Design the roof of a toy car's gear tower, 20,000 a year. It guides two upright Ø2 steel shafts 43 mm apart on the middle line, which enter from below and are drawn together by a rubber band above the roof. From the front shaft, four posts stand at 12 to either side, at 0 and 47 mm rearward, each with a 2.3 mm screw from above. A motor of 20.4 × 15.4 section and 25.1 length is clamped flat against the underside. Its axis crosses the middle line 23.6 behind the front shaft, turned 26° so that it passes the rear shaft at 8.5 on the car's right, and its output face lies 10.2 beyond that crossing. The clamp's two 2.3 mm screws sit square to the motor, 25.2 apart about the same crossing. The motor's worm pushes it lengthwise with up to 5 N.

Clamping alone would leave both the motor's aim and its thrust to friction. A rim 2.2 high and 0.9 thick therefore stands on the underside, 25.3 long inside, so the motor has 0.1 at each end. It also meets the round flanks, which sets the 26° and keeps the worm at its distance from the rear shaft.

That rim settles the process: it is moulded in one with the 1.5 mm ABS plate, while a plate cut from sheet would need a second piece. The shafts run in Ø2.2 holes, with 0.3 lead-ins below, where they enter. Post and clamp screws pass through Ø2.5 holes.

A slit runs from the rear shaft's hole to the rear edge. It is about 1.5 wide where it meets the hole, so the Ø2 shaft can't leave, and the band pulls the shaft toward the closed side.

CAD program (CadQuery, mm):

```python
"""Top plate. Its underside is z = 0, and the front shaft stands at x = 0, y = -8.5."""

import math
import cadquery as cq

DRAFT = 1
ROOT_R = 0.5  # inside corners of the mouldings
RUNNING_BORE = 2.2
LEAD_IN = 0.3
CLEARANCE_D = 2.5
PLATE_W = 37
BAY = 60
CORNER_R = 0.5
FRONT_Y = -15  # the plate's front edge; the rear is toward +y
DECK_Y = FRONT_Y + BAY
ORANGE_T = 1.5
SLIT_MOUTH, SLIT_THROAT = 2.4, 1.5
POST_X = 12
LONG_POST_YS = (-8.5, 38.5)
NEST_H, NEST_T, NEST_PLAY = 2.2, 0.9, 0.1  # rim under the top plate that the motor lies in
MODULE = 0.5
GEAR_TEETH = 24
WORM_D = 6
WORM_CENTRES = (WORM_D - 2 * MODULE + GEAR_TEETH * MODULE) / 2
CONE_CENTRES = 43
MOTOR_D = 20.4
MOTOR_FLATS = 15.4
CAN_L = 20.1
CAP_L = 5
MOTOR_SKEW, MOTOR_FACE = 26, 10.2  # the can's face, measured from the middle of the holder
HOLDER_SCREWS = 25.2
WORM_SHAFT_Y = -WORM_CENTRES
PULLEY_SHAFT_Y = WORM_SHAFT_Y + CONE_CENTRES
HOLDER_Y = PULLEY_SHAFT_Y - WORM_CENTRES / math.sin(math.radians(MOTOR_SKEW))
LONG_POSTS = [(side * POST_X, y) for y in LONG_POST_YS for side in (-1, 1)]
UPRIGHTS = [(0, WORM_SHAFT_Y), (0, PULLEY_SHAFT_Y)]
HOLDER_HOLES = [
    (
        side * HOLDER_SCREWS / 2 * math.cos(math.radians(MOTOR_SKEW)),
        HOLDER_Y + side * HOLDER_SCREWS / 2 * math.sin(math.radians(MOTOR_SKEW)),
    )
    for side in (-1, 1)
]


def rounded_rect(width, length, radius, y):
    """Rectangle with rounded corners, centred at x = 0 and the given y."""
    return cq.Sketch().push([(0, y)]).rect(width, length).reset().vertices().fillet(radius)


# Plate with the bearings of both upright shafts, which enter from the underside
plate = (
    cq.Workplane("XY", origin=(0, 0, ORANGE_T))
    .placeSketch(rounded_rect(PLATE_W, BAY, CORNER_R, FRONT_Y + BAY / 2))
    .extrude(-ORANGE_T, taper=DRAFT)
    .pushPoints(UPRIGHTS)
    .hole(RUNNING_BORE)
    .faces("<Z")
    .edges(cq.selectors.RadiusNthSelector(-1))
    .chamfer(LEAD_IN)
)

# The nest stops the size 130 motor (20.4 x 15.4 x 25.1) at both ends and both flanks, and so aims its worm
nest_w = 2 * math.sqrt((MOTOR_D / 2) ** 2 - (MOTOR_FLATS / 2 - NEST_H) ** 2) + NEST_PLAY / 2
nest_l = CAN_L + CAP_L + 2 * NEST_PLAY
nest_y = MOTOR_FACE - (CAN_L + CAP_L) / 2
motor_space = (
    cq.Workplane("XY")
    .placeSketch(rounded_rect(nest_w, nest_l, ROOT_R, nest_y))
    .extrude(-NEST_H, taper=-DRAFT)
)
nest = (
    cq.Workplane("XY")
    .placeSketch(rounded_rect(nest_w + 2 * NEST_T, nest_l + 2 * NEST_T, ROOT_R + NEST_T, nest_y))
    .extrude(-NEST_H, taper=DRAFT)
    .cut(motor_space)
    .rotate((0, 0, 0), (0, 0, 1), MOTOR_SKEW)
    .translate((0, HOLDER_Y, 0))
)

# The nest's root lies between the two upright shafts
nest_root = cq.selectors.BoxSelector(
    (-PLATE_W / 2 + 1, WORM_SHAFT_Y + 2, -0.1),
    (PLATE_W / 2 - 1, PULLEY_SHAFT_Y - 2, 0.1),
)
plate = plate.union(nest).edges(nest_root).fillet(NEST_T / 3)

plate = plate.pushPoints(LONG_POSTS + HOLDER_HOLES).hole(CLEARANCE_D)

# slit from the rear edge, narrower than the pulley shaft where it meets its hole
slit = (
    cq.Workplane("XY")
    .polyline(
        [
            (SLIT_THROAT / 2, PULLEY_SHAFT_Y),
            (SLIT_MOUTH / 2, DECK_Y),
            (-SLIT_MOUTH / 2, DECK_Y),
            (-SLIT_THROAT / 2, PULLEY_SHAFT_Y),
        ]
    )
    .close()
    .extrude(ORANGE_T)
)

result = plate.cut(slit)
```
